The turntable of a bench tester runs in two angular-contact bearings, in a housing that is open at the bottom. This part keeps them in. Datum: the housing's lower face, on the vertical spindle axis.

Housing: outside Ø72 mm, bore Ø52 mm, four M4 threads on Ø62 mm, 10 mm deep. The lower bearing's outer ring ends 2.5 mm inside the bore; its face runs from Ø43.4 to Ø52 mm. The inner ring, up to Ø33.6 mm, ends level with it and turns, so it must not be touched.

A turning collar, Ø32 mm, passes down through the middle. Below it a pulley hub of Ø40 mm starts 7.5 mm under the datum, and the pulley's Ø99 mm flange 15.5 mm under it.

About 14 kg of turntable and a 30 N container press down through the outer rings: 14 × 9.81 + 30 = 170 N. The rings must sit without play although the stack's length varies slightly. 100 a year.

The turntable's weight pushes the outer rings down, so this cover carries it as well as closing the housing. Each of the four M4 screws takes at most 170/4 = 43 N on top of its clamping force.

A spigot 3 mm high enters a recess only 2.5 mm deep. The plate therefore stands 0.5 mm off the housing, and the screws press on the rings whatever the small scatter in the stack. With a spigot of 2.5 mm or less, the plate could seat on the housing first and leave the rings loose.

The spigot is Ø51.9 mm outside and Ø46 mm inside, so it meets only the outer ring. Inside it the plate lies 3 mm below the inner ring. The Ø33 mm hole leaves 0.5 mm round the turning collar.

The plate is 4 mm thick and ends 3 mm above the pulley's hub. The screw heads reach lower, but outside the hub. It is turned from C45 bar, drilled in a jig and blackened.

CAD program (OpenSCAD, mm):

```openscad
// Bearing cover. Z points up the spindle axis; z = 0 is the plate's upper face, 0.5 mm under the housing's lower face.

$fn = 192;

CLEARANCE_M4 = 4.5;
EDGE = 0.5;
SEAT_D = 52;
SHOULDER_D = 32;
LIP_D = 46;
CARTRIDGE_D = 72;
COVER_T = 4;
COVER_SPIGOT = 3;
COVER_PCD = 62;

spigot = SEAT_D - 0.1;
eps = 0.01;

module circle_of(pcd, count, start = 0) {
    for (k = [0 : count - 1])
        rotate([0, 0, start + 360 * k / count])
            translate([pcd / 2, 0, 0])
                children();
}

// Hole from z = 0 down, open at both ends
module drill(diameter, depth) {
    translate([0, 0, -depth - eps])
        cylinder(d = diameter, h = depth + 2 * eps);
}

// Half section about Z
module section() {
    polygon([
        [LIP_D / 2, COVER_SPIGOT],
        [spigot / 2 - EDGE, COVER_SPIGOT],
        [spigot / 2, COVER_SPIGOT - EDGE],
        [spigot / 2, 0],
        [CARTRIDGE_D / 2, 0],
        [CARTRIDGE_D / 2, -COVER_T + EDGE],
        [CARTRIDGE_D / 2 - EDGE, -COVER_T],
        [(SHOULDER_D + 1) / 2, -COVER_T],
        [(SHOULDER_D + 1) / 2, 0],
        [LIP_D / 2, 0]
    ]);
}

module cover() {
    difference() {
        rotate_extrude() section();
        circle_of(COVER_PCD, 4, 45) drill(CLEARANCE_M4, COVER_T);
    }
}

cover();
```
